The lower half of a two-stage spur reducer holds three upright shafts and the oil. Datum: the spindle's axis and the joint with the cover. The shafts stand in line at 0, 126 and 216 mm. Their lower bearings measure 72 x 17, 52 x 15 and 47 x 14 mm outside, with their upper faces 86 mm below the joint; they carry up to 6, 3.5 and 2 kN. A wheel of 209 mm turns on the spindle 10 to 46 mm below the joint, and one of 148 mm on the second shaft 56 to 80 mm below it. Only the spindle passes out below, through a 40 x 7 mm lip seal. A sensor bracket needs two M6 threads 104 mm below the joint, 72 mm behind the spindle and 19 mm to each side. Four litres of oil must stay in, drain easily, and leave the gears open to inspection from the front. 800 a year.

The shape is a deep tub with bosses, and 800 a year should pay for a pattern, so it is sand cast in grey iron, which also damps gear noise. Walls and floor are 5 mm. The outside has 1° of draft and the cored inside 1.5°.

The gears mesh properly only if the shafts keep their distances of 126 and 90 mm. All three bearing seats are therefore bored from above in one set-up with the joint face.

The seats lie in bosses below the floor. Those of the second and third shaft are blind, with 5.5 mm of iron under them, so they can't leak. Only the spindle's boss is open, with the seal's seat bored from below.

In front, the wall is cast thicker as a pad. It has a 216 x 30 mm window with an O-ring groove round it, and its bolt holes are blind. The oil stands to 14 mm below the joint and so covers the window: it must be drained before the inspection cover comes off. Eight lugs round the rim take M6 cover bolts, and two more take dowels. The last two are plain: M6 screws in the cover press on them to lift it off its dowels. A G1/4 drain goes through the floor.

CAD program (CadQuery, mm):

```python
"""Gear housing. The spindle's axis is Z, and z counts from the floor under the machine: the joint with the cover lies at z = 612. The front faces -Y."""

import math
import cadquery as cq

SLOW_M = 4
SLOW_TEETH = (12, 51)
FAST_M, FAST_TEETH = 2, (18, 72)
LAY_X = SLOW_M * sum(SLOW_TEETH) / 2
INPUT_X = LAY_X + FAST_M * sum(FAST_TEETH) / 2
BOX_Z, BOX_TOP, BOX_WALL, BOX_RIM, FLANGE_T = 521, 612, 5, 5, 8
DRAFT, POCKET_DRAFT, CAST_R, PAD_STOCK = 1, 1.5, 3, 4
BOX_PLAN = [(-116, -116), (185, -116), (256, -25), (256, 25), (170, 85), (45, 116), (-50, 116), (-116, 50)]  # behind its front
PLAN_R = 24
BOX_SCREWS = [(-90, -119), (35, -119), (160, -119), (240, -51), (232, 46), (110, 103), (-20, 119), (-119, 15)]
BOX_DOWELS, DOWEL_D = [(-123, -60), (190, 77)], 6  # their holes are reamed through cover and housing together
BOX_JACKS = [(-119, -87), (211, 61)]  # M6 in the cover, to press it off its dowels
BOX_EARS = BOX_SCREWS + BOX_DOWELS + BOX_JACKS
LUG_D = 17
LUG_H = 18
LUG_THREAD = 13
FLOOR_Z = BOX_Z + BOX_WALL
COVER_X = 35
COVER_Y = -119
COVER_Z = 558
COVER_L = 262
COVER_SCREWS, PAD_PLAN = (244, 52), [(x, COVER_Y - PAD_STOCK) for x in (BOX_PLAN[0][0], 180)] + BOX_PLAN[2:]  # the front wall is cast thicker, as a pad for the inspection cover
COVER_THREAD = 11.5
COVER_RIB = (-108, 8)
WINDOW = (216, 30)
WINDOW_R = 11
RING_PATH = (228, 44, 18)
RING_GROOVE = (4.8, 2.7)
DRAIN = (62, -72)
SENSOR_BOSSES = [(-19, 72), (19, 72)]
DRAIN_Z = 514
BRACKET_THREAD = 12
PORT_D = 13.16
BEARINGS = {"6207": (35, 72, 17, 46.8), "6205": (25, 52, 15, 33.6), "6204": (20, 47, 14, 28.6)}  # bore, outside, width, inner ring
SHOULDER, RING_ROOM, SEAL_BORE = 8, 1.5, 30  # behind a bearing's seat and a seal's
SEAT = 0.015
SMALL_SEAL = (25, 40, 7)
SEAT_LEAD, SEAT_LEAD_ANGLE = 1, 30  # at the mouths of the castings' seats for seals and bearings
TAIL_SEAL_Z = 498
BOSS_Z = 508
PITCH = {6: 1}


def tan(degrees):
    return math.tan(math.radians(degrees))


def turned(profile):
    """A round piece about Z from the corners (diameter, z) of its half section."""
    return cq.Workplane("XZ").polyline([(d / 2, z) for d, z in profile]).close().revolve(360, (0, 0, 0), (0, 1, 0))


def tapped(d, depth):
    """A blind tapped hole down from z = 0, with its core hole and the drill's point."""
    core, drilled = round(d - PITCH[d], 1), depth + 2.5 * PITCH[d]
    return turned([(0, 0), (d, 0), (d, -depth), (core, -depth), (core, -drilled), (0, -drilled - 0.3 * core)])


def plan_core(plan):
    """The line through the centres of a plan's rounded corners."""
    return cq.Wire.makePolygon([(*p, 0) for p in plan], close=True).offset2D(-PLAN_R)[0]


def drafted(core, grow, height, angle):
    """A drafted block down from the joint face, where its outline runs this far outside the core line."""
    top = core.offset2D(grow)[0].translate(cq.Vector(0, 0, BOX_TOP))
    bottom = core.offset2D(grow - height * tan(angle))[0].translate(cq.Vector(0, 0, BOX_TOP - height))
    return cq.Workplane(obj=cq.Solid.makeLoft([top, bottom], True))


def boss(d, root, tip, edge=0):
    """A drafted boss about Z that is d across at its tip."""
    body = turned([(0, root), (d + 2 * (root - tip) * tan(2), root), (d, tip), (0, tip)])
    return body.faces("<Z").edges().fillet(edge) if edge else body


def inner_edges(part, z):
    """The edges where something stands on the largest flat face at this height."""
    flat = [f for f in part.faces("|Z").vals() if abs(f.Center().z - z) < 0.01]
    face = max(flat, key=lambda f: f.Area())
    return [edge for wire in face.innerWires() for edge in wire.Edges()]


def window_plane():
    return cq.Workplane("XZ", origin=(COVER_X, COVER_Y, COVER_Z))


def rounded_block(length, width, radius, depth):
    """A block with rounded corners that goes into the front from the pad's face."""
    return window_plane().rect(length, width).extrude(-depth).edges("|Y").fillet(radius)


def ring_block(grow):
    """A block inside the middle line of the O-ring's groove, or a line this much further out."""
    length, width, radius = RING_PATH
    return rounded_block(length + 2 * grow, width + 2 * grow, radius + grow, RING_GROOVE[1])


def bored_seat(d, deep, small_d, beyond):
    """A seat down from z = 0, with its lead-in, and a smaller bore that goes on beyond its shoulder."""
    mouth = [(0, 0), (d + 2 * SEAT_LEAD * tan(SEAT_LEAD_ANGLE), 0), (d, -SEAT_LEAD)]
    return turned([*mouth, (d, -deep), (small_d, -deep), (small_d, -deep - beyond), (0, -deep - beyond)])


def bearing_pocket(name, deep):
    """A blind seat; under its shoulder the inner ring runs free."""
    d = BEARINGS[name][1]
    return bored_seat(d + SEAT, deep, d - SHOULDER, RING_ROOM)


def seal_seat():
    return bored_seat(*SMALL_SEAL[1:], SEAL_BORE, BOX_WALL)


FOOT_SEATS = [(0, "6207"), (LAY_X, "6205"), (INPUT_X, "6204")]


def gear_room():
    """The hollow of the housing."""
    ribs = [(COVER_X + i * COVER_SCREWS[0] / 2, COVER_RIB[0]) for i in (-1, 1)]
    corner_r = 2 * CAST_R  # between the ribs and the front wall
    walls = plan_core(BOX_PLAN).offset2D(PLAN_R - BOX_WALL - corner_r)[0]
    plan = cq.Sketch().face(walls).push(ribs).circle(COVER_RIB[1] + corner_r, mode="s").reset()
    core = plan.faces().val().outerWire()
    room = drafted(core, corner_r, BOX_TOP - FLOOR_Z, POCKET_DRAFT)
    return room.faces("<Z").edges().fillet(CAST_R)


def housing_casting():
    """The housing without its holes."""
    core = plan_core(PAD_PLAN)
    part = drafted(core, PLAN_R, BOX_TOP - BOX_Z, DRAFT).faces("<Z").edges().fillet(BOX_WALL)

    for (x, y), d, tip in [((0, 0), 84, TAIL_SEAL_Z), (DRAIN, 24, DRAIN_Z), *[(p, 16, BOSS_Z) for p in SENSOR_BOSSES]]:
        part = part.union(boss(d, FLOOR_Z - 1, tip).translate((x, y, 0)))
    for x, name in FOOT_SEATS[1:]:
        foot = boss(BEARINGS[name][1] + 2 * BOX_WALL, FLOOR_Z - 1, BOX_Z - BEARINGS[name][2] - 2, edge=CAST_R)
        part = part.union(foot.translate((x, 0, 0)))
    part = part.newObject(inner_edges(part, BOX_Z)).fillet(CAST_R)

    part = part.union(drafted(core, PLAN_R + BOX_RIM, FLANGE_T, DRAFT))
    part = part.newObject(inner_edges(part, BOX_TOP - FLANGE_T)).fillet(CAST_R)

    lug = boss(LUG_D - 2 * LUG_H * tan(2), BOX_TOP, BOX_TOP - LUG_H, edge=2)
    for x, y in BOX_EARS:
        part = part.union(lug.translate((x, y, 0)))
    return part.cut(gear_room())


part = housing_casting()
part = part.cut(
    cq.Workplane("XY")
    .box(2 * COVER_L, 20, BOX_TOP - BOX_Z, centered=(True, False, False))
    .translate((COVER_X, COVER_Y - 20, BOX_Z - LUG_H - 0.5))
)
for x, name in FOOT_SEATS:
    part = part.cut(bearing_pocket(name, BEARINGS[name][2]).translate((x, 0, FLOOR_Z)))
part = part.cut(seal_seat().rotate((0, 0, 0), (1, 0, 0), 180).translate((0, 0, TAIL_SEAL_Z)))
part = part.copyWorkplane(cq.Workplane("XY", origin=(*DRAIN, FLOOR_Z))).hole(PORT_D, FLOOR_Z - DRAIN_Z)

bracket_hole = tapped(6, BRACKET_THREAD).rotate((0, 0, 0), (1, 0, 0), 180)
for x, y in SENSOR_BOSSES:
    part = part.cut(bracket_hole.translate((x, y, BOSS_Z)))
lug_hole = tapped(6, LUG_THREAD)
for x, y in BOX_SCREWS:
    part = part.cut(lug_hole.translate((x, y, BOX_TOP)))
part = part.copyWorkplane(cq.Workplane("XY", origin=(0, 0, BOX_TOP))).pushPoints(BOX_DOWELS).hole(DOWEL_D, LUG_H)

part = part.cut(rounded_block(*WINDOW, WINDOW_R, 16))
part = part.cut(ring_block(RING_GROOVE[0] / 2).cut(ring_block(-RING_GROOVE[0] / 2)))
cover_hole = tapped(6, COVER_THREAD).val()
part = (
    part.copyWorkplane(window_plane())
    .rarray(*COVER_SCREWS, 2, 2)
    .cutEach(lambda loc: cover_hole.moved(loc), True)
)

result = part
```
